Two optical barrels lie side by side in the open-topped metal body of a fibre module. A part dropped in from above has to hold them down and close the metal wall round them against radio leakage. Millimetres, from the barrels' common axis height:

- Barrel axes 6.25 apart. Each has a neck 3.6 in diameter and 1.3 long, between a 4.9 collar and a 5.6 barrel.
- The body supports the lower half of each neck. Its slot for this part is 11.13 wide at axis height, slightly wider above.
- A 0.15 spring-steel cover slides on afterwards from the rear. Its inner face lies 3.5 above the axes.
- No screw or glue; placed by hand.
- 200,000 a year.

The part must conduct and fill an odd outline, which suits a small zinc die casting. It is a flat yoke with a straight pull along the barrels, gated at one end, tumbled and finished in black nickel.

It is 1.2 thick in necks 1.3 long, so it drops in with 0.1 of play. Two half-round openings of 3.6 match the necks, and the width of 11.0 leaves about 0.07 a side in the slot.

The cover does the fastening. The yoke's crown is 3.58 high under a face at 3.5, so the thin belly is sprung up by 0.08 and presses it down. The top is arched, 0.2 lower at its ends, which puts the contact in the middle where the cover can bend. A ramp at the rear edge, rising 0.3 over 0.75, lets the cover's edge slide up instead of butting against it.

The part in CadQuery (millimetres):

```python
"""Retainer. A metal yoke that closes the shield round the optics' necks. The cover slides up its ramp and presses it down."""

import cadquery as cq

HEIGHT = 8.55
PORT_PITCH = 6.25
AXIS_Z = 4.9
PORT_YS = (PORT_PITCH / 2, -PORT_PITCH / 2)  # transmit, receive
SHEET = 0.15
GROOVE_D = 3.6
RETAINER_WIDTH, RETAINER_THICK = 11.0, 1.2
RETAINER_SQUEEZE, RETAINER_CAMBER, RETAINER_RAMP = 0.08, 0.2, 0.3  # its crown springs the cover's belly

half, crown = RETAINER_WIDTH / 2, HEIGHT - SHEET - AXIS_Z + RETAINER_SQUEEZE
retainer = (
    cq.Workplane("YZ")
    .moveTo(-half, crown - RETAINER_CAMBER)
    .lineTo(-half, 0)
    .lineTo(half, 0)
    .lineTo(half, crown - RETAINER_CAMBER)
    .threePointArc((0, crown), (-half, crown - RETAINER_CAMBER))
    .close()
    .extrude(RETAINER_THICK / 2, both=True)
)
grooves = (
    cq.Workplane("YZ")
    .pushPoints([(y, 0) for y in PORT_YS])
    .circle(GROOVE_D / 2)
    .extrude(RETAINER_THICK, both=True)
)
rear = -RETAINER_THICK / 2
ramp = (
    cq.Workplane("XZ")
    .polyline([(rear, crown - RETAINER_RAMP), (rear + 2.5 * RETAINER_RAMP, crown), (rear, crown)])
    .close()
    .extrude(half, both=True)
)

result = retainer.cut(grooves).cut(ramp)
```
